A steel rail runs through a channel in a cast cheek, on two rollers in a track along its side, and an acetal plate in the channel guides its side. This piece goes behind that plate and sets the rail's side play to 0.15 to 0.3 mm. The gap to fill is nominally 1 mm but varies from 0.2 to 1.8.

Datum: midway between the rollers, on the track's centre line.
- Rollers: 26 across, at x = -42.5, 0.2 above the line, and at x = 42.5, 0.2 below it. Eccentric axles adjust them by 1 mm up or down; at either end of that, a roller also stands 1 mm further toward -x. A thick packing reaches into their plane.
- Plate: x = -59.5 to 56.5, 38 high; its M4 screws are at x = ±14.5.
- On one of the two cheeks an M12 spring plunger comes through at x = 0, 5 above the line. It presses the rail against the opposite plate with about 65 N.
- Channel: from 22 below the line to 30 above.

One type should serve both cheeks. 800 a year.

The thickness is chosen at assembly, so the piece has to be one flat outline that can be cut from any gauge. Stainless shim stock comes in fine steps and doesn't creep under the plunger's 65 N. I laser-cut it and tumble off the burr; the nominal one is 1 mm.

It backs the plate over a height of 38 mm and a length of 116 mm. Round each roller it is a fork of 15 mm radius. Closed holes would leave 2 mm of metal at one end and none at the other. The roller at x = -42.5 keeps 0.8 mm at the top of its adjustment. The one at x = 42.5 sets the radius: at the bottom of its adjustment it stands 1 mm inward and 1.2 mm down, so 1.56 mm off the fork's centre, and its own 13 mm radius then reaches 14.56 mm. A fork of 14.5 mm would overlap it by 0.06 mm in a thick shim; 15 mm leaves 0.4 mm. The plate reaches into the rollers' plane with any shim, and its forks are 14.5 mm, so I'm asking its designer to widen them to 15 mm as well.

Two 4.5 mm holes pass the plate's screws, which also hold the shim. A 13 mm hole clears the plunger. The cheek without a plunger doesn't need it, but with it the same shim fits both.

The model, in build123d:

```python
"""Guide shim. Picked from 0.2 to 1.8 thick, to suit the gap behind the plate, so that the rails have 0.15 to 0.3 of play a side.
The brief's datum is at x = -37.5, y = 0 here, and y points down."""

from build123d import *

NEAR, FAR = -1, 1
SIDES = (NEAR, FAR)
CLEARANCE = {3: 3.4, 4: 4.5, 5: 5.5, 6: 6.6, 8: 9}
TRACK_Z = 397
ROLLER_D = 26
ROLLER_X = (-80, 5)  # the front pair carries the rails and the rear pair holds them down; past 260 of travel they change roles
ROLLER_MIDDLE = sum(ROLLER_X) / 2
ECCENTRIC = 1  # drawn in the middle of its range
GUIDE_X0 = -97
GUIDE_X1 = 19
GUIDE_H = 38
SHIM_T = 1
GUIDE_SCREW_X = (-52, -23)
DETENT_AT = (ROLLER_MIDDLE, TRACK_Z + 5)  # its ball crosses the flush heads of the rail's screws beside their sockets
DETENT_D = 12
DETENT_HOLE = DETENT_D + 1


def guide_outline():
    """About the track's middle, with a fork round each roller."""
    with BuildSketch() as sketch:
        add(plan(GUIDE_X0, GUIDE_X1, -GUIDE_H / 2, GUIDE_H / 2, 2))
        with Locations([(x + way * ROLLER_D / 2, 0) for x, way in zip(ROLLER_X, SIDES)]):
            SlotCenterToCenter(ROLLER_D, ROLLER_D + 2 * ECCENTRIC + 2, mode=Mode.SUBTRACT)  # adjusted, a roller stands up to 1.56 off the fork's centre
    return sketch.sketch


def plan(x0, x1, y0, y1, radius=3):
    with BuildSketch() as sketch:
        with Locations(((x0 + x1) / 2, (y0 + y1) / 2)):
            RectangleRounded(abs(x1 - x0), abs(y1 - y0), radius)
    return sketch.sketch


with BuildPart() as shim:
    extrude(guide_outline(), amount=SHIM_T)
    with Locations([(x, 0) for x in GUIDE_SCREW_X]):
        Hole(CLEARANCE[4] / 2)
    with Locations((DETENT_AT[0], TRACK_Z - DETENT_AT[1])):
        Hole(DETENT_HOLE / 2)

result = shim.part
```
